Base of a linear axis that carries about 20 kg front to back over 300 mm at 300 mm/s. Sixty a year.

Datum: underside, centreline, x along the travel.
- Below: a milled table seat 121 × 668 mm, with two 5 mm dowels at x = ±316. The table is tapped to suit you.
- Two 15 mm rails at y = ±34, each with seven M4 at 60 mm pitch from x = −230 to 130. Their seat must be 7 mm up, flat and straight. Their guide blocks are 34 mm wide and run between x = −262 and 162.
- Ball screw on the centreline, 38 up. Its tail block, fixed bearing and motor plate stand on the same seat at x = −286, 179.75 and 232, each on two button-head screws at y = ±12 from below, M5 for the first two and M4 for the motor plate. The tail block needs 15 mm of free seat behind it. The motor ends at x = 312.
- Home switch: two M3 at x = 190, y = −36.5 and −29.5.
- The carriage is 101 wide from 35 mm up and spreads outward above 51.5; its outer legs begin at y = ±74.
- Both ends get closing plates. Motor and switch leads leave downward.

Peak screw thrust is 530 N. Glue may drip nearby.

Rails, bearings and motor must agree in height, so they all stand on one face cut in one set-up. The underside is milled flat before it: as extruded it can be some tenths of a millimetre out, and the screws to the table would bend the seat by as much. The floor is extruded 1 mm thicker below for this cut. The rest can stay as extruded, except the inner walls beside the guide blocks. I take a 6063 channel 115 wide with 6 mm walls, sawn to 656 mm. It is extruded 51 high with a 9 mm floor; the cut below leaves 50 and 8. Its rims clear the carriage by 1.5 mm, its inner walls as extruded by 1 mm a side. But the guide blocks reach y = ±51, so these walls would clear them by only 0.5 mm, which an extrusion's tolerance can use up. Both inner walls are therefore milled back to y = ±52 from x = −300.5 to 236, where the cut's corner radii begin, in the seat's set-up and from the rims down to 1 mm above the floor; the blocks run 2.3 mm higher. That gives the carriage 1.5 mm a side and the blocks 1 mm, also where they are set down beyond the rails' ends at x = 165 and slid on. It leaves 5.5 mm of wall, and 3.5 mm at the outer grooves.

The seat is milled 1 mm into the floor, from x = −307 to 242.5. Its edge at y = −41.5 is a shoulder: the first rail is pushed against it and is straight without a gauge.

Screws for the blocks come from below and sink 3 mm, so that the body lies flat on the table. Twelve countersunk M5 from above hold it there, placed clear of rails and blocks. Two 5.02 mm holes slip over the dowels. They stand 632 mm apart with about 0.01 mm of play, so they are reamed together with the table's holes, once the axis is set square and before the dowels go in.

A 14 mm hole at x = 268, y = −39 takes the leads beside the motor. Each end has four M3 threads for its plate. Two shallow grooves run along each outer side.

CAD program (build123d, mm):

```python
"""Y body."""

import math
from types import SimpleNamespace as Sizes
from build123d import *

PITCH = {3: 0.5, 4: 0.7, 5: 0.8, 6: 1, 8: 1.25, 16: 2}  # ISO coarse threads
TAP_DRILL = {3: 2.5, 4: 3.3, 5: 4.2, 6: 5, 8: 6.8, 16: 14}
CLEAR = {3: 3.4, 4: 4.5, 5: 5.5, 6: 6.6, 8: 9}  # ISO 273, medium
COUNTERBORE = {3: 6.5, 4: 8.2, 5: 10, 6: 11, 8: 15}
DOWEL_SLIP = 5.02
SUNK_HEAD = 2.24
RIGHT = (1, 0, 0)
LEFT = (-1, 0, 0)
BACK = (0, 1, 0)
UP = (0, 0, 1)
DOWN = (0, 0, -1)
BOTH = (-1, 1)


def grid(a, b, at=(0, 0)):
    """Four points, a by b."""
    return [(at[0] + i * a / 2, at[1] + j * b / 2) for i in BOTH for j in BOTH]


def circle(d, angles):
    return [(d / 2 * math.cos(math.radians(a)), d / 2 * math.sin(math.radians(a))) for a in angles]


FLOOR = 8
SEAT_Z = 7
SEAT_R = 6.5
MODULE_WALL = 6
BUFFER = 8
TAIL_WAY = 15
BEARING_LIP = 3
SHIM = 0.5
TAIL_T = 12
MOTOR_PLATE_T = 8
BLOCK_FEET = 24
FOOT_SINK = 3
MOTOR_GAP = 63
SWITCH_AHEAD = 18
SWITCH_HOLES = [(10, -3.5), (10, 3.5)]
RAIL_15 = Sizes(w=15, h=15, waist=11, pitch=60, m=4, sink=5.3, top=28, gap=4.3, block=(61.4, 34), steel=39.4, holes=(26, 26), deep=5)
RAIL_12 = Sizes(w=12, h=8, waist=10, pitch=25, m=3, sink=4.5, top=13, gap=3, block=(45.4, 27), steel=32.4, holes=(20, 20), deep=3.5)
SCREW_16 = Sizes(d=16, lead=20, z=38, nut=(28, 47), flange=(48, 10), flats=(34, 48), holes=circle(38, (60, 120, 240, 300)), m=5,
                 buffer="Wide buffer", buffers=[(0, s * 19.5) for s in BOTH],
                 fixed=(12, 28, 8), tail=(10, 26, 8), lock=(22, 10), end=(10, 40), cap=28, cap_m=4, block=(48, 64))
SCREW_12 = Sizes(d=12, lead=10, z=36, nut=(24, 32), flange=(40, 8), flats=(40, 28), holes=circle(32, (30, 150, 210, 330)), m=4,
                 buffer="Buffer", buffers=[(-16, 0)],
                 fixed=(8, 22, 7), tail=(8, 19, 6), lock=(16, 8), end=(6.35, 58), cap=22, cap_m=3, block=(44, 54))
X_AXIS = Sizes(name="X", travel=(-235, 165), ends=(-360, 360), w=94, h=50, rail=RAIL_15, rails=(-22,), screw=SCREW_16, screw_y=12,
               length=124, deck=61, wings=(39, 52, 82), wing_holes=grid(54, 91), wing_m=5, cover=(76, 76), motor=56)
Y_AXIS = Sizes(name="Y", travel=(-200, 100), ends=(-330, 326), w=115, h=50, rail=RAIL_15, rails=(-34, 34), screw=SCREW_16, screw_y=0,
               length=124, deck=61, wings=(74, 90, 79), wing_holes=grid(90, 164), wing_m=5, cover=(140, 76), motor=76)
Z_AXIS = Sizes(name="Z", travel=(-125, 25), ends=(-200, 117), w=84, h=60, rail=RAIL_12, rails=(-14,), screw=SCREW_12, screw_y=12,
               length=92, deck=52, wings=(28.5, 44, 74), wing_holes=grid(52, 74, (-14, 0)), wing_m=4, cover=(54, 70), motor=56)
for axis in (X_AXIS, Y_AXIS, Z_AXIS):
    axis.rail_ends = (axis.travel[0] - axis.length / 2 - 3, axis.travel[1] + axis.length / 2 + 3)
    axis.rail_l, axis.rail_x = axis.rail_ends[1] - axis.rail_ends[0], sum(axis.rail_ends) / 2
    axis.rail_gaps = int((axis.rail_l - 14) // axis.rail.pitch)
    axis.rail_holes = [(k - axis.rail_gaps / 2) * axis.rail.pitch for k in range(axis.rail_gaps + 1)]
    axis.blocks = [(s * axis.length / 4, y) for y in axis.rails for s in BOTH]
    axis.head = axis.travel[1] + axis.length / 2 + BUFFER  # face of the fixed bearing's block
    axis.tail = axis.travel[0] - axis.length / 2 - axis.screw.flange[1] - BUFFER  # face of the tail block
    axis.shoulder, axis.head_t = axis.head + BEARING_LIP, BEARING_LIP + 2 * axis.screw.fixed[2] + SHIM
    axis.thread_l = axis.shoulder - axis.tail + 2
    axis.switch = (axis.head - BUFFER + SWITCH_AHEAD, axis.screw_y - 33)
    axis.ports = [(s * y, z) for s in BOTH for y, z in ((axis.w / 2 - 9, FLOOR / 2), ((axis.w - MODULE_WALL) / 2, axis.h - 11))]
    axis.beads = [(s * (axis.cover[0] / 2 - 4), axis.cover[1] - 4) for s in ((-1, 0, 1) if axis is Y_AXIS else BOTH)]
    axis.stands = [axis.tail - TAIL_T / 2, axis.head + axis.head_t / 2] + [axis.shoulder + MOTOR_GAP - MOTOR_PLATE_T / 2] * (axis is not Z_AXIS)
    axis.feet = [(x, axis.screw_y + s * BLOCK_FEET / 2) for x in axis.stands for s in BOTH]
    reach = (axis.ends[0] - 10, axis.ends[1] + 10) if axis is Z_AXIS else (axis.tail - TAIL_T - TAIL_WAY, axis.shoulder + MOTOR_GAP + SEAT_R)
    axis.seat = (reach, (axis.rails[0] - axis.rail.w / 2, min(42, axis.w / 2 - MODULE_WALL - 0.5)))  # the first rail lies against its shoulder
Y_CABLE = (268, -39)
Y_BOLTS = [(x, s * y) for x, y in ((-315, 40), (-200, 19), (-85, 19), (90, 19), (215, 34), (310, 42)) for s in BOTH]
Y_DOWELS = [(s * 316, 0) for s in BOTH]
Y_INSIDE = 104  # between the inner walls, where they are milled back
CABLE_HOLE = 14
ADD, CUT = Mode.ADD, Mode.SUBTRACT
STANDING = (Align.CENTER, Align.CENTER, Align.MIN)


def span(size):
    """A size about the middle, or its two ends."""
    return tuple(sorted(size)) if isinstance(size, tuple) else (-size / 2, size / 2)


def facing(point, way, x_way=None):
    """The place whose z points along way."""
    return Plane(point, x_dir=x_way or (BACK if way[0] else RIGHT), z_dir=way).location


def on_x(x, points):
    return [(x, y, z) for y, z in points]


def on_z(z, points):
    return [(x, y, z) for x, y in points]


def shifted(points, by):
    return [(x + by[0], y + by[1]) for x, y in points]


def rect(a, b, r=0):
    (a0, a1), (b0, b1) = span(a), span(b)
    return [(a0, b0, r), (a1, b0, r), (a1, b1, r), (a0, b1, r)]


def mirrored(half):
    """A whole outline from its right half."""
    return half + [(-c[0], *c[1:]) for c in reversed(half)]


def outline(corners, plane):
    """A sketch through corners (u, v) or (u, v, radius)."""
    with BuildSketch(plane) as sketch:
        Polygon(*[c[:2] for c in corners], align=None)
        for u, v, *r in corners:
            if r and r[0]:
                fillet(sketch.vertices().sort_by_distance((u, v, 0))[0], r[0])
    return sketch.sketch


def prism(corners, along, ends, mode=ADD):
    """Extrudes an outline along x (corners y, z), y (corners x, z) or z (corners x, y)."""
    start, end = span(ends)
    plane, way = {"x": (Plane.YZ.offset(start), RIGHT), "y": (Plane.XZ.offset(-start), BACK), "z": (Plane.XY.offset(start), UP)}[along]
    extrude(outline(corners, plane), amount=end - start, dir=way, mode=mode)


def bosses(points, way, d, length, mode=ADD):
    with Locations(*[facing(p, way) for p in points]):
        Cylinder(d / 2, length, align=STANDING, mode=mode)


def holes(points, way, d, depth):
    bosses(points, way, d, depth, CUT)


def cones(points, way, large, small, start, depth):
    with Locations(*[facing(p, way) * Pos(0, 0, start) for p in points]):
        Cone(large / 2, small / 2, depth, align=STANDING, mode=CUT)


def drilled(points, way, d, depth):
    """Blind holes that end in the drill's point."""
    holes(points, way, d, depth)
    cones(points, way, d, 0, depth, 0.3 * d)


def tapped(points, way, m, depth):
    """Blind threads, drilled two pitches deeper."""
    holes(points, way, m, depth)
    drilled(points, way, TAP_DRILL[m], depth + 2 * PITCH[m])


def counterbored(points, way, m, depth, sink=None):
    holes(points, way, CLEAR[m], depth)
    holes(points, way, COUNTERBORE[m], sink or m + 0.5)


def countersunk(points, way, m, depth):
    """For ISO 10642 heads, flush."""
    holes(points, way, CLEAR[m], depth)
    cones(points, way, SUNK_HEAD * m, CLEAR[m], 0, (SUNK_HEAD * m - CLEAR[m]) / 2)


def body_section(axis):
    """The extruded channel, with two grooves along each side."""
    side = axis.w / 2
    grooves = [p for z in (14, 30) for p in ((side, z - 1.5), (side - 2, z - 1.5), (side - 2, z + 1.5), (side, z + 1.5))]
    return mirrored([(side, 0), *grooves, (side, axis.h), (side - MODULE_WALL, axis.h), (side - MODULE_WALL, FLOOR)])


def seat_outline(axis):
    """One milled face carries the rails, the screw's blocks and the switch."""
    (x0, x1), (y0, y1) = axis.seat
    if axis is not Z_AXIS:
        return rect(*axis.seat, SEAT_R)
    bay = axis.rail_ends[1] + 2
    return [(x0, y0, SEAT_R), (bay, y0), (bay, -y1, SEAT_R), (x1, -y1, SEAT_R), (x1, y1, SEAT_R), (x0, y1, SEAT_R)]


def on_floor(axis, points):
    (x0, x1), (y0, y1) = axis.seat
    return [(x, y, SEAT_Z if x0 < x < x1 and y0 < y < y1 else FLOOR) for x, y in points]


def module_body(axis):
    prism(body_section(axis), "x", axis.ends)
    prism(seat_outline(axis), "z", (SEAT_Z, FLOOR), CUT)
    holes([(axis.rail_x + x, y, 0) for x in axis.rail_holes for y in axis.rails], UP, axis.rail.m, SEAT_Z)
    holes(on_z(0, shifted(SWITCH_HOLES, axis.switch)), UP, 3, SEAT_Z)
    counterbored(on_z(0, axis.feet[:4]), UP, 5, SEAT_Z, FOOT_SINK)
    if axis is not Z_AXIS:
        counterbored(on_z(0, axis.feet[4:]), UP, 4, SEAT_Z, FOOT_SINK)
    for x, way in zip(axis.ends, (RIGHT, LEFT)):
        tapped(on_x(x, axis.ports), way, 3, 8)


with BuildPart() as body:
    module_body(Y_AXIS)
    prism(rect(Y_AXIS.seat[0], Y_INSIDE, SEAT_R), "z", (FLOOR + 1, Y_AXIS.h), CUT)  # gives the guide blocks 1 mm a side
    countersunk(on_floor(Y_AXIS, Y_BOLTS), DOWN, 5, FLOOR)
    holes(on_z(0, Y_DOWELS), UP, DOWEL_SLIP, FLOOR)
    holes([(*Y_CABLE, 0)], UP, CABLE_HOLE, FLOOR)  # one grommet passes table and floor

result = body.part
```
